- Keeps the underside of a plug-in memory board from touching live power coils on the main board, should it bow or be pushed in askew.
- Datum: X along from the main board's bracket end, Y up from the lower edge of its plug-in fingers, Z from its face. The board's lower corner at the bracket end is at Y 4.5.
- Three coils, each 7.3 (X) x 6.6 (Y) x 2.4 high, centred at (84.5, 40.5), (84.5, 63) and (99, 52). They are the only support.
- The memory board's underside passes at Z 5.5, sliding along Y.
- Neighbours: heat sink up to X 63.0; a latch up to Y 34.6; the main board's top edge at Y 68.9.
- Cooling air flows through the same gap, at up to 55 °C. The part must not feed a flame.
- One per card, 100,000 a year.

A barrier that rests on three coil tops and must leave the air gap open wants to be a thin, flat film. I use 0.25 mm flame-retardant polycarbonate, cut on a steel-rule die, with adhesive patches only where it meets the coils.

The rectangle is 31 x 32.5 mm, centred at (88.2, 52). It covers all three coils with at least 1 mm to spare at every edge. It stays 0.65 mm inside the main board's top edge and 1.15 mm above the latch. On the heat sink's side it runs about 8 mm past the coils and still ends nearly 10 mm short of the sink.

Its top lies at Z 2.65, so 2.9 mm stays open for air and for the memory board to slide past. The three supports are not in line, so they hold the film level. Corners are rounded to 0.6 mm, which suits the bent steel rule and leaves no sharp point to lift.

The model, in CadQuery:

```python
"""Insulator. The origin is the middle of its underside, at (88.2, 52, 2.4) from the brief's datum; the axes point the same way."""

import cadquery as cq

FILM_R = 0.6
INSULATOR = (31, 32.5)
INSULATOR_T = 0.25
size = INSULATOR
thickness = INSULATOR_T

result = (
    cq.Workplane("XY")
    .rect(*size)
    .extrude(thickness)
    .edges("|Z")
    .fillet(FILM_R)
)
```
